Two of a heavy-lift drone's four rotors turn anticlockwise, seen from above. Design their propeller; 4,000 are needed a year. Heights are from its seat.

- Size class: 13-inch diameter, 10-inch pitch.
- Duty: 50 N of lift at about 9,500 rpm, for 1.08 N m of torque.
- Seat: a flat metal face 23 mm across, with shallow radial grooves that grip the hub.
- Stem: 5.98 mm across and 22 mm tall. The M6 thread starts 10 mm up. A washer 1.6 mm thick and 12 mm across, and a lock nut up to 8 mm high, clamp the hub.
- Neighbouring rotor axes are 382 mm away, and their discs are as large.
- The arm's housing rises to 15 mm below the seat, 44 to 85 mm from the axis.
- Outdoors, dry. Crews change propellers in the field, so they are a low-cost spare.

A cheap spare with twisted blades is a moulding. PA6-GF30 has the stiffness, and its hub is soft enough for the seat's grooves to bite.

Three blades give a 332 mm disc, which leaves 50 mm to the next one. At 125 mm radius the blade stands at 18 degrees: 2π x 125 x tan 18° = 255 mm, the 10-inch pitch. Measured upright, the blade thins from 4.8 mm at the root, about 4.2 mm square to its faces, to 1.3 mm at the tip. At 9,500 rpm, about 660 N of centrifugal pull on 53 mm² at 25 mm radius gives 12 MPa. Bending brings the root to an estimated 48 MPa, still to be tested.

The hub is 12 mm high, so the nut, above its washer, meets thread with 3.6 mm to spare. Six pockets from each face thin it for even cooling. A 3.5 mm web stays whole between them and leads the melt from a gate on the axis to all three blades. The bore is cored from both faces, then drilled through the web and reamed to 6 mm.

The model, in CadQuery:

```python
"""Anticlockwise propeller."""

import math
import cadquery as cq

DRAFT = 1
PIN_DRAFT = 0.6
PROP_BORE = 6
PROP_D, HUB_D, HUB_H, HUB_PARTING, HUB_POCKET_D, HUB_POCKET_R = 332, 23, 12, 5, 4.6, 8
HUB_WEB, CORED_BORE = (4, 7.5), 5.6  # an unbroken web leads the melt from the axis to the three blades
NOSE_LAND, TAIL_LAND, CAMBER, TIP_CORNER = 0.7, 0.6, 0.03, 3
BLADE = [  # radius, leading edge, trailing edge, blade angle, height at mid chord, upright thickness
    (8, 6.5, -6.5, 28, 6.3, 4.8), (25, 7.7, -8.5, 30, 6.3, 4.6), (45, 8.5, -13.2, 26, 6.3, 4.1),
    (65, 8.7, -16.5, 22, 6.5, 3.6), (85, 8.2, -16, 20, 7, 3.1), (105, 7.2, -14.2, 19, 7.6, 2.6),
    (125, 5.9, -11.9, 18, 8.2, 2.1), (146, 4.3, -9.2, 15.5, 8.7, 1.7), (167, 2.6, -6.3, 13.5, 9.1, 1.3)]


def tan(degrees):
    return math.tan(math.radians(degrees))


def polar(radius, degrees):
    return radius * math.cos(math.radians(degrees)), radius * math.sin(math.radians(degrees))


def outline(points, radius):
    return cq.Sketch().polygon([*points, points[0]]).vertices().fillet(radius).reset()


def pin(at, diameter, start, end, draft=PIN_DRAFT):
    """A round boss or cored hole that has this diameter at the height start and narrows toward the height end."""
    length = abs(end - start)
    cone = cq.Solid.makeCone(diameter / 2, diameter / 2 - length * tan(draft), length, cq.Vector(*at, start), cq.Vector(0, 0, end - start))
    return cq.Workplane(obj=cone)


CHORD = (0, 0.06, 0.16, 0.3, 0.5, 0.7, 0.85, 1)  # from the leading edge
FULLNESS = (0, 0.58, 0.88, 1, 0.88, 0.6, 0.32, 0)


def blade_line(row, side):
    """Points across the blade at one radius: 1 on its back, -1 on its face, 0 on its mean line."""
    radius, lead, trail, angle, height, thick = row
    width, points = lead - trail, []
    for share, full in zip(CHORD, FULLNESS):
        land = NOSE_LAND + (TAIL_LAND - NOSE_LAND) * share
        mean = height + (0.5 - share) * width * tan(angle) + CAMBER * width * (4 * share * (1 - share) - 0.5)
        points.append(cq.Vector(radius, lead - share * width, mean + side * (land + (thick - land) * full) / 2))
    return points


def blade_curve(points):
    return cq.Edge.makeSpline(points, parameters=list(CHORD))


def propeller_moulding():
    sections = []
    for row in BLADE:
        back, face = blade_line(row, 1), blade_line(row, -1)
        sections.append(cq.Wire.assembleEdges([
            blade_curve(back), cq.Edge.makeLine(back[-1], face[-1]),
            blade_curve(face), cq.Edge.makeLine(face[0], back[0])]))
    tip, lead, trail = PROP_D / 2, BLADE[-1][1], BLADE[-1][2]
    trim = outline([(0, -30), (tip - 30, -30), (tip - TIP_CORNER, trail - 1), (tip, trail + 1.5), (tip, lead - TIP_CORNER), (tip - 2 * TIP_CORNER, lead + 1.2), (tip - 30, 30), (0, 30)], 3)
    blade = cq.Workplane(obj=cq.Solid.makeLoft(sections)).intersect(
        cq.Workplane("XY").placeSketch(trim).extrude(2 * HUB_H, both=True))

    cores = [((0, 0), CORED_BORE), *((polar(HUB_POCKET_R, 60 * k), HUB_POCKET_D) for k in range(6))]
    propeller = pin((0, 0), HUB_D, HUB_PARTING, 0, DRAFT).union(pin((0, 0), HUB_D, HUB_PARTING, HUB_H, DRAFT))
    for angle in (60, 180, 300):
        propeller = propeller.union(blade.rotate((0, 0, 0), (0, 0, 1), angle))
    for at, d in cores:
        for face, floor in zip((0, HUB_H), HUB_WEB):
            propeller = propeller.cut(pin(at, d, face, floor))
    return propeller


result = propeller_moulding().cut(cq.Workplane("XY").circle(PROP_BORE / 2).extrude(HUB_H))
```
